A toy quadcopter of 42 g lands on tables and hard floors, and each of its four legs needs a soft, non-slip end.

- Datum: the leg's flat underside, about 8 mm wide, 3.0 mm above the floor.
- From its middle hangs a rigid T-shaped lug, 2.2 mm long. The neck is 1.2 mm wide and 0.9 mm high; the head below it is 2.2 mm wide and 0.9 mm high, with its lower long edges bevelled by 0.4 mm.
- Load: one foot may take the whole weight, 0.41 N, and more in a hard landing.
- It is pushed on by hand, stays on when the aircraft slides, and can be replaced without tools.
- 800,000 a year.

The lug's head stands out 0.5 mm on each side of its neck, so whatever goes over it must stretch and close again. Rubber does that, and it also grips the floor and softens the landing. No screw or glue is needed.

I compression-mould the foot as a small round block, 3 mm high and 5.9 mm across at the top, where it lies within the leg's underside. It narrows to 5.2 mm below, and the lower edge is rounded by 0.7 mm so that it slides over small steps and doesn't catch.

The pocket copies the lug with only 0.06 mm of play, because a loose fit would let the foot rock and work off. It is 1.86 mm deep, which leaves 1.1 mm of rubber between the lug and the floor. In the mould a T-shaped core forms this pocket, and the finished foot is stripped off it in the same way as it later goes over the lug.

CAD program (build123d, mm):

```python
"""Foot, as it stands: z = 0 is the floor, and the leg's underside lies at z = 3."""

from build123d import *

FOOT_H, FOOT_D = 3, 5.9
LUG_L, LUG_NECK, LUG_HEAD, LUG_STEP = 2.2, 1.2, 2.2, 0.9  # T-lug that the foot is pulled over
UP = (Align.CENTER, Align.CENTER, Align.MIN)
DOWN = (Align.CENTER, Align.CENTER, Align.MAX)


def foot_lug(play=0.0):
    with BuildPart() as lug:
        with Locations((0, 0, FOOT_H)):
            Box(LUG_L + play, LUG_NECK + play, LUG_STEP, align=DOWN)
        with Locations((0, 0, FOOT_H - LUG_STEP)):
            Box(LUG_L + play, LUG_HEAD + play, LUG_STEP + play, align=DOWN)
        chamfer(lug.edges().filter_by(Axis.X).group_by(Axis.Z)[0], 0.4)
    return lug.part


with BuildPart() as foot:
    Cone(FOOT_D / 2 - 0.35, FOOT_D / 2, FOOT_H, align=UP)
    fillet(foot.edges().sort_by(Axis.Z)[0], 0.7)
    add(foot_lug(0.06), mode=Mode.SUBTRACT)

result = foot.part
```
